Two batteries of 2.75 kg lie on this part inside a drone's belly, and a 6 kg parcel hangs below it. The origin is the drone's centre, 6 mm aft of the housing's middle, with x aft. Four M5 posts carry it from above at x ±55, y ±110 mm. Hook blocks stand on it with M4 threads at x ±33.5 and ±74.5, y 0; their 4 mm hooks swing through it around x ±54. A servo holder hangs below on M3 screws at x -42, 24 and 71, y 26, and its horn needs an opening of 24 x 12 mm near the centre. The housing rests on it at x -88 and 92, y ±114, held by 2.9 mm tapping screws from below. Plastic battery rails have 6 mm pegs at x -84 and 76, y ±14.8 and ±98.2, and two cables need a 10 mm hole at x 92. Inside, the housing measures 237 x 299 mm. A hard landing loads everything with 16 g. Fifty a year.

At 16 g, packs and parcel pull with 11.5 x 157 = 1.8 kN between four posts. The part is flat, so I mill it from 3 mm sheet and drill its holes. A laser would leave soft, finely cracked edges in 7075-T6, just where the stress is highest. It has to be 7075: I estimate 460 MPa at the rims of the holes, against 503 at yield. That margin is thin and needs a load test.

The plate is 230 x 242 mm. Material stays where the load runs: one strip from post to post under each hook, widening toward the middle, where the bending is greatest. Windows with 6 mm corners lighten the rest.

Slots of 28 x 8 mm pass the hooks. The block screws are countersunk from below, so their heads lie flush. The three holes for the servo holder are tapped in the plate itself, where 3 mm gives six turns of M3. The rail pegs get 6.2 mm holes, which place the rails.

The part in CadQuery (millimetres):

```python
"""Deck."""

import cadquery as cq

POST_XY = (55, 110)
CLEAR = {3: 3.4, 4: 4.5, 5: 5.5}
TAPPING_CLEAR = 3.2
DECK_T = 3
DECK_X = (-121, 109)
DECK_HALF = 121
COUNTERSINK = 9
DECK_SCREWS = [(x, side * 114) for x in (-88, 92) for side in (-1, 1)]
PACK = (200, 92, 77)
PACK_Y = 56.5
RAIL, RAIL_X = (226, 9, 2.5, 1.6, 9.5), -4  # length, foot, foot height, fence, fence height
RAIL_PEG = (80, 6)
HOOK_X = 60
HOOK_BLOCK_X = -6
HOOK_SLOT = (28, 5.7)
HOOK_BLOCK_SCREWS = 41
CRADLE_SCREWS = (-42, 24, 71)
CRADLE_SCREW_Y = 26
GROMMET_X, GROMMET_HOLE = 92, 10
SIDES = (-1, 1)

POSTS = [(i * POST_XY[0], j * POST_XY[1]) for i in SIDES for j in SIDES]
HOOK_SCREWS = [(side * (HOOK_X + HOOK_BLOCK_X + i * HOOK_BLOCK_SCREWS / 2), 0) for side in SIDES for i in SIDES]
CRADLE_HOLES = [(x, CRADLE_SCREW_Y) for x in CRADLE_SCREWS]
RAIL_HOLES = [
    (RAIL_X + end * RAIL_PEG[0], side * PACK_Y + edge * (PACK[1] / 2 + 0.2 - RAIL[1] / 2))
    for side in SIDES
    for edge in SIDES
    for end in SIDES
]
DECK_HOLES = (
    (CLEAR[5], POSTS),
    (RAIL_PEG[1] + 0.2, RAIL_HOLES),
    (TAPPING_CLEAR, DECK_SCREWS),
    (3, CRADLE_HOLES),
    (GROMMET_HOLE, [(GROMMET_X, 0)]),
)
DECK_SLOTS = [(side * (HOOK_X + HOOK_BLOCK_X), 0, HOOK_SLOT[0], 8) for side in SIDES] + [(1, -2, 24, 12)]
DECK_WINDOWS = (
    ((-14, 30), (14, 30), (38, 92), (-38, 92)),
    ((-113, 34), (-100, 34), (-70, 92), (-113, 92)),
    ((101, 40), (101, 92), (70, 92)),
    ((-26, 108), (26, 108), (36, 130), (-36, 130)),
)
DECK_WINDOW_R = 6

deck = (
    cq.Workplane("XY")
    .center(sum(DECK_X) / 2, 0)
    .rect(DECK_X[1] - DECK_X[0], 2 * DECK_HALF)
    .extrude(DECK_T)
    .edges("|Z")
    .fillet(4)
)

for d, places in DECK_HOLES:
    deck = deck.faces(">Z").workplane(origin=(0, 0, 0)).pushPoints(places).hole(d)

for x, y, length, width in DECK_SLOTS:
    slot = cq.Workplane("XY").center(x, y).rect(length, width).extrude(DECK_T).edges("|Z").fillet(0.4 * width)
    deck = deck.cut(slot)

for points in DECK_WINDOWS:
    for side in SIDES:
        window = (
            cq.Workplane("XY")
            .polyline([(x, side * y) for x, y in points])
            .close()
            .extrude(DECK_T)
            .edges("|Z")
            .fillet(DECK_WINDOW_R)
        )
        deck = deck.cut(window)

# the hook screws are countersunk from below
deck = (
    deck.faces("<Z")
    .workplane(origin=(0, 0, 0))
    .pushPoints(HOOK_SCREWS)
    .cskHole(CLEAR[4], COUNTERSINK, 90)
)

result = deck
```
